A bundle of robot cables, 18 mm thick, passes up through a hollow reducer whose inner shaft spins at about 3,200 rpm. Something has to keep the two apart. Depths are from the reducer's upper face, downward. That face belongs to the reducer's case and has a 34 mm hole and four M4 threads, 5.7 mm deep, on a 50 mm circle. Below the face, the spinning shaft and a pulley leave a 36 mm passage, and the last moving edge is 106.5 mm down. At the top, a bought slit rubber bush made for a 30 mm hole grips the bundle. The cables twist 170° each way and rub lightly at the lower mouth. Grease plugs on the face limit anything lying there to 80 mm across. 500 needed yearly.

The passage and the bush settle most of the section: a 30 mm bore for the bush, and just under 34 mm outside to slip into the case. The wall is about 2 mm, and the spinning shaft clears it by 1 mm.

Acetal suits this, since cable jackets slide on it without wearing and it machines cleanly to a thin wall. At 500 a year, turning from bar needs no mould; a simple jig places the screw holes.

The tube reaches 113 mm down, 6.5 mm past the last moving edge, so a cable that sags at the mouth still can't touch the pulley. The inner edge there has a 1 mm chamfer to spare the jackets.

A collar 62 mm across and 5 mm thick lies on the reducer's face, inside the grease plugs. Four 4.5 mm holes take M4 x 10 screws, which leaves 5 mm of thread in the case.

The model, in FreeCAD:

```python
"""Trunk guide tube. z = 0 is the reducer's upper face, and z points up. That face is the reducer's back, as it is mounted with its output down; Reducer describes it the other way up."""

import math
import FreeCAD as App
import Part
from FreeCAD import Vector

CLEAR = {3: 3.4, 4: 4.5, 5: 5.5, 6: 6.6, 8: 9, 10: 11}
SLIP = 0.03


def polar(r, angle):
    return r * math.cos(math.radians(angle)), r * math.sin(math.radians(angle))


def ring(pcd, count, start=0):
    return [polar(pcd / 2, start + 360 * k / count) for k in range(count)]


def broken(profile):
    """A turned profile (r, z) with its chamfers drawn out; a third number is the chamfer at that corner."""
    out = []
    for k, (r, z, *c) in enumerate(profile):
        if not c:
            out.append((r, z))
            continue
        for r1, z1, *_ in (profile[k - 1], profile[(k + 1) % len(profile)]):
            run = math.hypot(r1 - r, z1 - z)
            out.append((r + (r1 - r) * c[0] / run, z + (z1 - z) * c[0] / run))
    return out


def turn(profile):
    """Revolves a profile (r, z) about the z axis."""
    points = [Vector(r, 0, z) for r, z in broken(profile)]
    face = Part.Face(Part.makePolygon(points + points[:1]))
    return face.revolve(Vector(0, 0, 0), Vector(0, 0, 1), 360)


TUBE_D, TUBE_THREADS = 34, ring(50, 4, 45)  # the guide tube of axis 1 hangs from its reducer's back
TUBE_BORE, TUBE_COLLAR, TUBE_LENGTH = 30, 5, 113  # z = 0 is the reducer's back
TRUNK_TUBE = [(TUBE_BORE / 2, -TUBE_LENGTH, 1), (TUBE_D / 2 - SLIP, -TUBE_LENGTH, 0.5), (TUBE_D / 2 - SLIP, 0), (31, 0, 0.3),
              (31, TUBE_COLLAR, 0.5), (TUBE_BORE / 2, TUBE_COLLAR, 0.7)]
TUBE_HOLES = [Part.makeCylinder(CLEAR[4] / 2, TUBE_COLLAR + 1, Vector(x, y, -0.5)) for x, y in TUBE_THREADS]

result = turn(TRUNK_TUBE).cut(TUBE_HOLES)
Part.show(result)
```
